- A removable cover for the electronics on top of a quadcopter. It comes off by hand, often, and a 2.4 GHz radio works inside it.
- Datum: top edge of the base ring, on the craft's axis (mm).
- The ring is 116 outside and 1.4 thick. Four cone-shaped pips stand 1.4 out from it at 45°, 135°, 225° and 315°, centred 3.9 below the edge; they are 4.2 wide at the root and 1.2 at the tip.
- Inside, a circuit board's corner reaches (−32, −39) at 5 above the edge. A wire aerial at (−5, 14) reaches 37 above it. Soft signal leads loop over the board's edge, the outermost reaching (−22.7, −43.3) at 16.7 above the ring's edge.
- A USB plug of 16 × 12 enters along −y at x = 6.4, centred 1.9 below the edge.
- Students' knocks and the rotors' wash are its only loads.
- Just one is wanted, and it should weigh little.

Radio rules out metal, and a single light shell suits sheet vacuum-formed over one raised tool. The dome is 0.9 mm PETG.

The board corner lies 50 mm from the axis just above the ring, so a shallow cap would hit it. The shell is nearly a hemisphere, 55 mm in inside radius, rising 47 mm above the ring. That clears the corner by more than 3 mm and the aerial by about 8 mm. The outermost signal lead has only 0.2 mm; it gives if it touches, but it leaves no room for a lower dome.

A step in the shell rests on the ring's edge. Below it a 7 mm skirt, with 3° of draft to leave the tool, goes round the ring with 0.5 mm of play at the top.

Four 3 mm holes snap over the pips. They are drilled 3.7 mm below the step, 0.2 mm higher than the pips, so their lower edges come within 0.1 mm of the pips and hold the dome down with hardly any rattle.

A 22 mm hole for the USB plug runs out through the skirt's edge. The plug's diagonal is 20 mm, so a 20 mm hole would leave its upper corners no play; this one leaves 1 mm at each.

CAD program (FreeCAD, mm):

```python
"""Dome. Z = 0 is the skirt's lower edge, 7 mm below the top edge of the base ring."""

import math
import FreeCAD as App
import Part
from FreeCAD import Vector

FOAM_T = 25
PLATE_T = 1
PLATE_GAP = 23
LOWER_Z = 2 * FOAM_T
FLOOR_Z = LOWER_Z + PLATE_T
UPPER_Z = FLOOR_Z + PLATE_GAP
TOP_Z = UPPER_Z + PLATE_T
BAND_H = 26
LUG_H = 8
PIPS = 4
USB_WAY_D = 22  # the plug's diagonal is 20
DOME_T, DOME_R, DOME_RISE = 0.9, 54.5, 47
SKIRT_R, SKIRT_H, SKIRT_DRAFT, SHOULDER_R = 58.5, 7, 3, 1
CATCH_D, CATCH_Z = 3, 3.3
DOME_Z = TOP_Z + BAND_H - SKIRT_H
DECK_T = 3
DECK_Z = TOP_Z + LUG_H
BOARD_T = 1.6
BOARD_SPACER_H = 6
USB_X, USB_H = 11.4, 11
STACK_X = -5  # the circuit boards' centre line, off the craft's axis
UNO_Z = DECK_Z + DECK_T + BOARD_SPACER_H
USB_Z = UNO_Z + BOARD_T + USB_H / 2


def arc(centre, radius, start, end):
    """An arc in the YZ plane, with its angles in radians from +Y towards +Z."""
    points = [centre + Vector(0, radius * math.cos(a), radius * math.sin(a)) for a in (start, (start + end) / 2, end)]
    return Part.Arc(*points).toShape()


def dome_body(wall):
    """The room inside the dome (wall 0), or all that its outer skin encloses."""
    skirt, shoulder, sphere = SKIRT_R + wall, SKIRT_H + wall, (DOME_R**2 + DOME_RISE**2) / (2 * DOME_RISE)
    foot = skirt + SKIRT_H * math.tan(math.radians(SKIRT_DRAFT))
    middle = Vector(0, 0, SKIRT_H + DOME_RISE - sphere)
    radius = sphere + wall

    # rounded outer corner of the shoulder
    outer_r = SHOULDER_R + wall
    lean = math.atan2(foot - skirt, shoulder)
    setback = outer_r * math.tan((math.pi / 2 - lean) / 2)
    outer = arc(Vector(0, skirt - setback, shoulder - outer_r), outer_r, lean, math.pi / 2)

    # hollow fillet between the shoulder and the sphere
    inner_r = SHOULDER_R + DOME_T - wall
    rise = shoulder + inner_r - middle.z
    reach = math.sqrt((radius + inner_r) ** 2 - rise**2)
    angle = math.atan2(rise, reach)
    inner = arc(Vector(0, reach, shoulder + inner_r), inner_r, 1.5 * math.pi, math.pi + angle)

    cap = arc(middle, radius, angle, math.pi / 2)

    # the profile stands at +Y, so the seam of the revolved faces falls in the USB way
    bottom = Vector(0, 0, 0)
    edge = Vector(0, foot, 0)
    top = Vector(0, 0, middle.z + radius)
    profile = Part.Wire([
        Part.LineSegment(bottom, edge).toShape(),
        Part.LineSegment(edge, outer.valueAt(outer.FirstParameter)).toShape(),
        outer,
        Part.LineSegment(outer.valueAt(outer.LastParameter), inner.valueAt(inner.FirstParameter)).toShape(),
        inner,
        cap,
        Part.LineSegment(top, bottom).toShape(),
    ])
    return Part.Face(profile).revolve(Vector(0, 0, 0), Vector(0, 0, 1), 360)


dome = dome_body(DOME_T).cut(dome_body(0))

for i in range(PIPS):
    a = math.radians(45 + i * 360 / PIPS)
    out = Vector(math.cos(a), math.sin(a), 0)
    dome = dome.cut(Part.makeCylinder(CATCH_D / 2, 6, out * (SKIRT_R - 3) + Vector(0, 0, CATCH_Z), out))

usb_way = Part.makeCylinder(
    USB_WAY_D / 2,
    SKIRT_R / 2,
    Vector(STACK_X + USB_X, SKIRT_R - SKIRT_R / 4, USB_Z - DOME_Z),
    Vector(0, 1, 0),
)
dome = dome.cut(usb_way)

result = dome
Part.show(result)
```
